A microscope's front panel needs a push button for its halogen lamp, worked by a finger through a metal snap dome that gives both the click and the contact. Measured back from the panel's face, a moulded ABS sleeve guides the button from 0.8 to 11 mm, its bore widening from 12 to 12.15 mm and its rear end 14.4 mm across outside; the circuit board lies at 13 mm, and the 14 mm dome on it stands 0.48 mm high with its tape, needs 0.05 mm of preload at its centre and makes contact 0.3 mm further on. The button goes in from behind before the board is fitted, must not come out at the front, takes 4 N at the end of its stroke, meets water and 70% ethanol at 5 to 40 °C, and is needed 400 times a year.

The sleeve's end and the dome's height set the lengths. A 14 mm flange stops against the sleeve and laps it by (14 − 12.15) / 2 = 0.9 mm, so the button can't leave at the front. Behind the flange, a 2 mm pip ends 0.43 mm above the board, which presses the 0.48 mm dome down by the 0.05 mm asked. The pip loads only the dome's centre, and keeps the flange 1 − 0.3 = 0.7 mm off the board at full stroke. It bears 4 N / 3.1 mm² = 1.3 MPa.

The body is 11.75 mm across over 8.5 mm of length, with 0.25 to 0.4 mm of play in the sleeve. Its 11 mm front stands 1.5 mm proud, so it is still above the panel when the contact closes.

Acetal slides dry on ABS and stands the ethanol. Every face is round, so the button is turned from rod; 400 a year would hardly repay a mould.

CAD program (OpenSCAD, mm):

```openscad
// Lamp button. Its pip stands on the dome, which holds its flange against the panel's sleeve.
// z points out at the front, and z = 0 lies 1 mm behind the panel's face

$fn = 96;

BOARD_Z = -12;
DOME_SHEET = 0.08;
DOME_RISE = 0.35;
DOME_PRELOAD = 0.05;
TAPE_SHEET = 0.05;
KEY_BORE = 12;
KEY_SEAT = -10;
KEY_TRAVEL = DOME_RISE - DOME_PRELOAD;

// A profile of [diameter, z] revolved about z.
module turned(profile) {
    rotate_extrude()
        polygon([for (p = profile) [p[0] / 2, p[1]]]);
}

tip = BOARD_Z + KEY_TRAVEL + DOME_SHEET + TAPE_SHEET;
flange = KEY_SEAT - 1;
body = KEY_BORE - 0.25;

turned([
    [0, tip], [2, tip], [2, flange], [14, flange], [14, KEY_SEAT],
    [body, KEY_SEAT], [body, -1.5], [11, -0.5], [11, 2.5], [0, 2.5]
]);
```
